Design the pivot pin for the lever that lifts one pole's contact in an indoor circuit breaker. The pin sits in a bracket under the deck.
- Bracket: two 4 mm walls of mild steel with 16 mm holes in line, outer faces 49 mm apart.
- Between the walls a bronze hub, 40 mm long with a 16 mm bore, rocks on the pin by 12 degrees.
- The hub loads the pin with 4,050 N, upward reaction from the bracket, at every closing; 10,000 operations.
- The pin may not wander out of either wall.
- Fitters put it in from one side with hand tools, and must be able to take it out again to change a pole.
- 1,500 breakers a year, three pins in each.

A headed pin with a clip answers the fitting: it slides in from one side, and a spring clip on the far end holds it. It is turned from 42CrMo4, so that the bronze hub is the part that wears.

- The shank is 15.95 mm in diameter, 0.05 under the holes, and goes in by hand. Each wall carries half the load: 2,025 N / (16 x 4) = 32 MPa in the far wall. The undercut beneath the head is 1 mm wide and leaves the near wall 3 mm to bear on: 2,025 N / (16 x 3) = 42 MPa, still far below the 235 MPa at which mild steel yields.
- With the load spread along the hub, the middle of the pin sees 2,025 N x (22.5 - 10) mm = 25 N m, or 64 MPa.
- The head is 21 mm across and 2.5 mm thick, too wide for the hole. An undercut of 0.5 mm radius beneath it lets it lie flat on the wall.
- The clip's groove, 12 mm in diameter, starts 49.3 mm from the head. That is 0.3 mm beyond the far wall, where the pin carries no bending.

The model, in CadQuery:

```python
"""Lever pivot."""

import cadquery as cq

RUNNING = 0.05
END_PLAY = 0.3
RELIEF_R = 0.5
CLIPS = {5: (4, 9, 0.7), 6: (5, 11, 0.7), 8: (6, 12, 0.7), 10: (8, 16, 1), 12: (9, 18.5, 1.1), 16: (12, 23, 1.3)}  # DIN 6799, by shaft: groove, outside, thickness
DECK_T = 4
LEVER_IN = 14
LEVER_T = 6
LINK_PLAY = 0.5
LEVER_OUT = LEVER_IN + LEVER_T
BRACKET_OUT = LEVER_OUT + LINK_PLAY + DECK_T
PIVOT_D = 16


def clip_groove(d, z):
    """The groove for a DIN 6799 clip that lies from z upward."""
    return (
        cq.Workplane("XY", origin=(0, 0, z))
        .circle((d + 1) / 2)
        .circle(CLIPS[d][0] / 2)
        .extrude(CLIPS[d][2] + RUNNING)
    )


d = PIVOT_D
grip = 2 * BRACKET_OUT
play = RUNNING

tip, rim, head_t = 3.5, 2.5, 2.5
edge, head_edge = 0.5, 0.3
shaft_r = (d - play) / 2
head_r = d / 2 + rim
end = grip + tip

# Half section (r, z) of head, grinding relief and shaft
pivot = (
    cq.Workplane("XZ")
    .moveTo(0, -head_t)
    .lineTo(head_r - head_edge, -head_t)
    .lineTo(head_r, -head_t + head_edge)
    .lineTo(head_r, -head_edge)
    .lineTo(head_r - head_edge, 0)
    .lineTo(shaft_r, 0)
    .threePointArc((shaft_r - RELIEF_R, RELIEF_R), (shaft_r, 2 * RELIEF_R))
    .lineTo(shaft_r, end - edge)
    .lineTo(shaft_r - edge, end)
    .lineTo(0, end)
    .close()
    .revolve(360, (0, 0, 0), (0, 1, 0))
)

result = pivot.cut(clip_groove(d, grip + END_PLAY))
```
